We need the housing that ends a robot's forearm and holds its tilting hand. Origin: wrist centre; x toward the elbow, y along the tilt axis, z up; mm.

- Hand: faces at y ±88, tilts ±120°, sweeps back to x 187. Its bearings: 80 × 100 × 10 flush with y −108; 100 × 140 × 20 flush with y 119, with a 100 × 120 × 7 seal inboard.
- Gear shafts' bearings, flush with y 119: 52 × 15 at x 129; 32 × 12 at x 246.4, z 39.2; 62 × 16 at x 285.
- Bearing cap at x 285: spigot 128, seat y −99, six M6 on 141.
- Motor: seat x 412, pilot 110, four M8 on 145, diagonal.
- Forearm: joint x 490, 226 across, spigot 172; on 198, M12 at ±11°, ±33°, ±55° about ±z and a dowel at +y.

Covers close both sides. Load: 180 kg, 500 out. Gears run in oil; cables pass dry at −y. 1,500 yearly.

Three gear shafts, two hand bearings and a motor must keep their places to each other under load, so I want them in one rigid piece: a fork cast in ductile iron, with the bores machined to common datums. A bolted-up fork would add joints just where the gear centres are set.

The cheeks' inner faces stand at y ±91, 3 mm clear of the hand. The far cheek is 28 thick, which holds the 20 mm bearing and the 7 mm seal behind it. The near one carries only a 10 mm bearing and is 17 thick. The fork's root lies at x 205, 18 mm behind the hand's sweep.

Between root and motor the body is cored as an oil room for the gears. A separate cored way on the near side brings the hand's leads past the motor seat without entering the oil. The far face is milled flat for a gear cover, the near one for a cable cover. The round collar at the joint is recessed so that the motor can go in from behind.

The part in CadQuery (millimetres):

```python
"""Wrist housing."""

from math import acos, asin, atan2, cos, degrees, dist, radians, sin, tan
import cadquery as cq

NEAR = (0, -1, 0)
FAR = (0, 1, 0)
BACK = (1, 0, 0)
FRONT = (-1, 0, 0)
PITCH = {3: 0.5, 4: 0.7, 5: 0.8, 6: 1, 8: 1.25, 10: 1.5, 12: 1.75, 16: 2, 20: 2.5, 24: 3}
STOCK = 3  # on the machined faces of castings
DRAFT = 1.5
K7 = 0.015
N7 = 0.03
DRILL_POINT = 118


def facing(at, way):
    """The plane through a point that looks along way."""
    return cq.Plane(at, FAR if abs(way[0]) > 0.99 else BACK, way)


def side(y):
    return facing((0, y, 0), NEAR)


def across(x):
    return facing((x, 0, 0), BACK)


def shifted(plane, u, v, w=0):
    return cq.Plane(plane.toWorldCoords((u, v, w)), plane.xDir, plane.zDir)


def polar(r, angle, about=(0, 0)):
    return about[0] + r * cos(radians(angle)), about[1] + r * sin(radians(angle))


def heading(a, b):
    return degrees(atan2(b[1] - a[1], b[0] - a[0]))


def ring(d, count, start=0):
    return tuple(polar(d / 2, start + k * 360 / count) for k in range(count))


def both(points):
    """Points above the u axis, followed by their mirror images."""
    return (*points, *((p[0], -p[1], *p[2:]) for p in reversed(points) if p[1]))


def rounded(corners, inset=0):
    """An outline is a list of circles (u, v, r) that a belt runs round anticlockwise; r < 0 is a hollow.
    This gives the outline of a polygon with corners (u, v) or (u, v, radius)."""
    corners = [(*c, 0)[:3] for c in corners]
    if sum(a[0] * b[1] - a[1] * b[0] for a, b in zip(corners, corners[1:] + corners[:1])) < 0:
        corners.reverse()
    circles = []
    for k, (u, v, r) in enumerate(corners):
        come = heading(corners[k - 1], (u, v))
        turn = (heading((u, v), corners[(k + 1) % len(corners)]) - come + 180) % 360 - 180
        r = r and (max(r - inset, min(r, 3)) if turn > 0 else -max(r + inset, min(r, 3)))
        circles.append((*polar((r + inset) / cos(radians(turn / 2)), come + turn / 2 + 90, (u, v)), r))
    return circles


def oblong(u0, u1, v0, v1, r=0):
    return rounded([(u0, v0, r), (u1, v0, r), (u1, v1, r), (u0, v1, r)])


def shrunk(outline, inset):
    return [(u, v, r - inset) for u, v, r in outline]


def belt(outline):
    """For each circle of an outline: where the belt meets it, the middle of its arc, where it leaves, and r."""
    ways = [heading(a, b) - degrees(asin((b[2] - a[2]) / dist(a[:2], b[:2]))) for a, b in zip(outline, [*outline[1:], outline[0]])]
    arcs = []
    for k, (u, v, r) in enumerate(outline):
        wrap = (ways[k] - ways[k - 1]) % 360 - (360 if r < 0 else 0)
        arcs.append((*(polar(r, ways[k - 1] + wrap * f - 90, (u, v)) for f in (0, 0.5, 1)), r))
    return arcs


def apex(a, ra, b, rb):
    """The point ra from a and rb from b, on the right of a-b."""
    d = dist(a, b)
    return polar(ra, heading(a, b) - degrees(acos((ra * ra + d * d - rb * rb) / (2 * ra * d))), a)


def drawn(plane, outline):
    """The closed wire of an outline."""
    path = cq.Workplane(plane)
    if len(outline) == 1:
        u, v, r = outline[0]
        return path.moveTo(u, v).circle(r)
    arcs = belt(outline)
    at = arcs[0][0]
    path = path.moveTo(*at)
    for meets, middle, leaves, r in arcs:
        if dist(at, meets) > 1e-6:
            path = path.lineTo(*meets)
        if r:
            path = path.threePointArc(middle, leaves)
        at = leaves
    return path.close()


def prism(plane, outline, height):
    return drawn(plane, outline).extrude(height)


def pad(plane, outline, height, edge):
    """An outline raised from a plane, with draft and a rounded far edge."""
    raised = drawn(plane, outline).extrude(height, taper=DRAFT)
    return raised.faces(cq.selectors.DirectionMinMaxSelector(plane.zDir)).edges().fillet(edge)


def lofted(sections):
    """Rounded oblongs (x, half width, half height, radius) joined by ruled faces."""
    wires = [drawn(across(x), oblong(-w, w, -h, h, r)).val() for x, w, h, r in sections]
    return cq.Workplane(obj=cq.Solid.makeLoft(wires, True))


def turned(profile, plane):
    """Corners (r, z) or (r, z, radius) revolved about the plane's normal."""
    upright = cq.Plane(plane.origin, plane.xDir, plane.xDir.cross(plane.zDir))
    return drawn(upright, rounded(profile)).revolve(360, (0, 0, 0), (0, 1, 0))


def boss(plane, d, height, draft=8, edge=2):
    """A round boss with its top on the plane."""
    return turned([(0, 0), (d / 2, 0, edge), (d / 2 + height * tan(radians(draft)), -height), (0, -height)], plane)


def seat(plane, d, depth=0, above=0):
    """A milled round from above the plane to depth under it."""
    return turned([(0, -depth), (d / 2, -depth), (d / 2, above + 0.5), (0, above + 0.5)], plane)


def bored(plane, d, depth, lead=1):
    """A milled round with a lead-in chamfer."""
    r = d / 2
    return turned([(0, -depth), (r, -depth), (r, -lead), (r + lead + 0.2, 0.2), (0, 0.2)], plane)


def housed(plane, bearing, tight=N7):
    return bored(plane, bearing[1] - tight, bearing[2])


def pocket(plane, bearing):
    """A blind bearing seat, relieved under the inner ring."""
    return housed(plane, bearing).add(seat(shifted(plane, 0, 0, -bearing[2]), bearing[1] - 5, 1.5))


def drilled(plane, spots, d, depth, thread=0, pitch=0):
    """Drilled holes; thread is the tapped depth."""
    r = d / 2
    core = round(d - pitch, 1) / 2
    profile = [(0, -depth - core / tan(radians(DRILL_POINT / 2))), (core, -depth)]
    profile += [(core, -thread), (r, -thread)] if thread else []
    profile += [(r, 2), (0, 2)]
    hole = turned(profile, cq.Plane.named("XY")).val()
    return cq.Workplane(plane).pushPoints(spots).eachpoint(lambda at: hole.moved(at), True)


def threaded(plane, spots, size, thread):
    return drilled(plane, spots, size, thread + 3 * PITCH[size], thread, PITCH[size])


def tapped(plane, spots, size, length, grip):
    """Threads for cap screws; grip is the height of their heads over the joint face."""
    return threaded(plane, spots, size, round(length - grip + 2 * PITCH[size] + 0.4))


def dowelled(plane, spots):
    return drilled(plane, spots, DOWEL_D, DOWEL_LENGTH / 2 + 2)


MIDDLE = ((0, 0),)
MOTOR_PILOT = 110
# sets of cap screws: spots, size, length, grip
MOTOR_BOLTS = (ring(145, 4, 45), 8, 30, 14)
CLIP_SCREW = (6, 12, 2)
PLUG_D = 20
PLUG_PITCH = 1.5
BUFFER_STUD = 12
DOWEL_D = 8
DOWEL_LENGTH = 20
GAUGE_D = 8  # with the hand straight, a gauge pin passes through the near cheek into it
BEARING_NJ205, BEARING_NJ206 = (25, 52, 15), (30, 62, 16)
BEARING_61816 = (80, 100, 10)
BEARING_61920 = (100, 140, 20)
NEEDLE = (25, 32, 12)
SEAL_TILT = (100, 120, 7)

WRIST_JOINT = 490  # from the wrist centre
WRIST_D = 226
WRIST_SPIGOT = 172
WRIST_BOLTS = (tuple(polar(99, a + b) for a in (90, 270) for b in (-55, -33, -11, 11, 33, 55)), 12, 50, 30)
CHEEK_GAP = 91
NEAR_CHEEK = -108
FAR_CHEEK = 119
FORK_ROOT = 205
ON_CABLE_COVER, ON_GEAR_COVER = side(NEAR_CHEEK), facing((0, FAR_CHEEK, 0), FAR)
# pitch radii, module * teeth / 2
TILT_GEAR, TILT_PINION = 3 * 68 / 2, 3 * 18 / 2
WRIST_WHEEL, IDLER_GEAR, CROSS_PINION = 2.5 * 72 / 2, 2.5 * 27 / 2, 2.5 * 17 / 2
PINION_AT, CROSS_X = (TILT_GEAR + TILT_PINION, 0), 285
IDLER_AT = apex(PINION_AT, WRIST_WHEEL + IDLER_GEAR, (CROSS_X, 0), IDLER_GEAR + CROSS_PINION)
ON_BEARING_CAP = shifted(ON_CABLE_COVER, CROSS_X, 0, -9)
CAP_BOLTS = (ring(141, 6, 30), 6, 16, 8)
MOTOR_5_X = 412
MOTOR_5_SEAT = across(MOTOR_5_X)
ON_WRIST_JOINT = across(WRIST_JOINT)
CABLE_COVER = both([(-158, 0, 42), (-62, 100, 150), (372, 112, 70), (464, 30, 40)])
GEAR_COVER = [(-96, 0, 46), (0, 0, 119), (300, 0, 108), (0, 0, 119)]  # nose, waist, tail, waist
CABLE_COVER_BOLTS = both(((-116, 0), (143, 82), (409, 42)))
GEAR_COVER_BOLTS = (both(((-125, 0), (76, 101), (190, 97), (320, 88), (390, 0))), 8, 40, 26)
GEAR_COVER_DOWELS = ((-114, -33), (255, 96))
WRIST_DRAIN = 22
WRIST_BUFFERS = (-84, 84)
WRIST_CLIPS = ((178, 77), (88, 48))
GAUGE_5 = 88

outside = (
    turned([(0, 330), (WRIST_D / 2 - 6, 330), (WRIST_D / 2, 450, 100), (WRIST_D / 2, WRIST_JOINT + STOCK), (0, WRIST_JOINT + STOCK)], across(0))
    .union(lofted([(FORK_ROOT, 104, 107, 16), (330, 104, 106, 30), (420, 98, 100, 85)]))
    .union(pad(facing((0, NEAR_CHEEK - STOCK, 0), FAR), rounded(CABLE_COVER), STOCK - NEAR_CHEEK - CHEEK_GAP, 5))
    .union(prism(side(NEAR_CHEEK - STOCK), oblong(425, WRIST_JOINT + STOCK, -48, 48), -20))  # flat on the collar
    .union(pad(side(FAR_CHEEK + STOCK), GEAR_COVER, FAR_CHEEK + STOCK - CHEEK_GAP, 8))
)

room = lofted([(FORK_ROOT + 15, 84, 94, 20), (330, 84, 93, 22), (384, 80, 88, 55)])
for z in WRIST_BUFFERS:
    room = room.cut(boss(facing((FORK_ROOT + 26, 0, z), BACK), 24, 14))
floor = MOTOR_5_X + STOCK
room = (
    room.cut(prism(side(-78), [(CROSS_X, 0, 79)], 10))  # keeps the bearing cap's screws out of the oil
    .union(turned([(0, 380), (30, 380), (30, floor), (82, floor), (82, WRIST_JOINT + 50), (0, WRIST_JOINT + 50)], across(0)))
    .union(prism(side(-70), oblong(392, 446, -20, 20, 12), 60))  # way for the hand's leads, past the motor seat
    .union(prism(side(-70), [(CROSS_X, 0, 61)], 60))
    .union(prism(side(-80), [(0, 0, 47)], 50))
    .union(prism(side(80), [(0, 0, 57)], -60))
)

# milled faces and seats
milled = (
    cq.Workplane()
    .add(prism(ON_GEAR_COVER, shrunk(GEAR_COVER, -12), STOCK + 0.5))
    .add(housed(ON_GEAR_COVER, BEARING_61920))
    .add(bored(shifted(ON_GEAR_COVER, 0, 0, -BEARING_61920[2]), SEAL_TILT[1], 9))
    .add(pocket(shifted(ON_GEAR_COVER, *PINION_AT), BEARING_NJ205))
    .add(pocket(shifted(ON_GEAR_COVER, *IDLER_AT), NEEDLE))
    .add(housed(shifted(ON_GEAR_COVER, CROSS_X, 0), BEARING_NJ206, K7))
    .add(seat(shifted(ON_GEAR_COVER, CROSS_X, 0, -BEARING_NJ206[2]), 54, 21))
    .add(prism(ON_CABLE_COVER, rounded(CABLE_COVER, -1.5), 6.5))
    .add(prism(ON_CABLE_COVER, oblong(420, WRIST_JOINT + 14, -62, 62, 11), 6.5))
    .add(housed(ON_CABLE_COVER, BEARING_61816))
    .add(seat(shifted(ON_BEARING_CAP, 0, 0, 9), 156, 9))
    .add(bored(ON_BEARING_CAP, 128, 18))
    .add(seat(ON_WRIST_JOINT, 250, above=STOCK))
    .add(seat(ON_WRIST_JOINT, WRIST_SPIGOT - 2, WRIST_JOINT - MOTOR_5_X))
    .add(bored(ON_WRIST_JOINT, WRIST_SPIGOT, 8))
    .add(bored(MOTOR_5_SEAT, MOTOR_PILOT, 10))
)

# drilled holes
holes = (
    cq.Workplane()
    .add(tapped(ON_GEAR_COVER, *GEAR_COVER_BOLTS))
    .add(dowelled(ON_GEAR_COVER, GEAR_COVER_DOWELS))
    .add(threaded(ON_CABLE_COVER, CABLE_COVER_BOLTS, 8, 20))
    .add(tapped(ON_BEARING_CAP, *CAP_BOLTS))
    .add(tapped(ON_CABLE_COVER, WRIST_CLIPS, *CLIP_SCREW))
    .add(tapped(ON_WRIST_JOINT, *WRIST_BOLTS))
    .add(dowelled(ON_WRIST_JOINT, ((99, 0),)))
    .add(tapped(MOTOR_5_SEAT, *MOTOR_BOLTS))
    .add(drilled(ON_CABLE_COVER, ((-GAUGE_5, 0),), GAUGE_D, 21))
    .add(drilled(facing((FORK_ROOT, 0, 0), FRONT), MIDDLE, PLUG_D, WRIST_DRAIN, WRIST_DRAIN - 3, PLUG_PITCH))
    .add(threaded(facing((FORK_ROOT, 0, 0), FRONT), [(0, z) for z in WRIST_BUFFERS], 8, BUFFER_STUD + 3))
)

result = outside.cut(room).cut(milled).cut(holes)
```
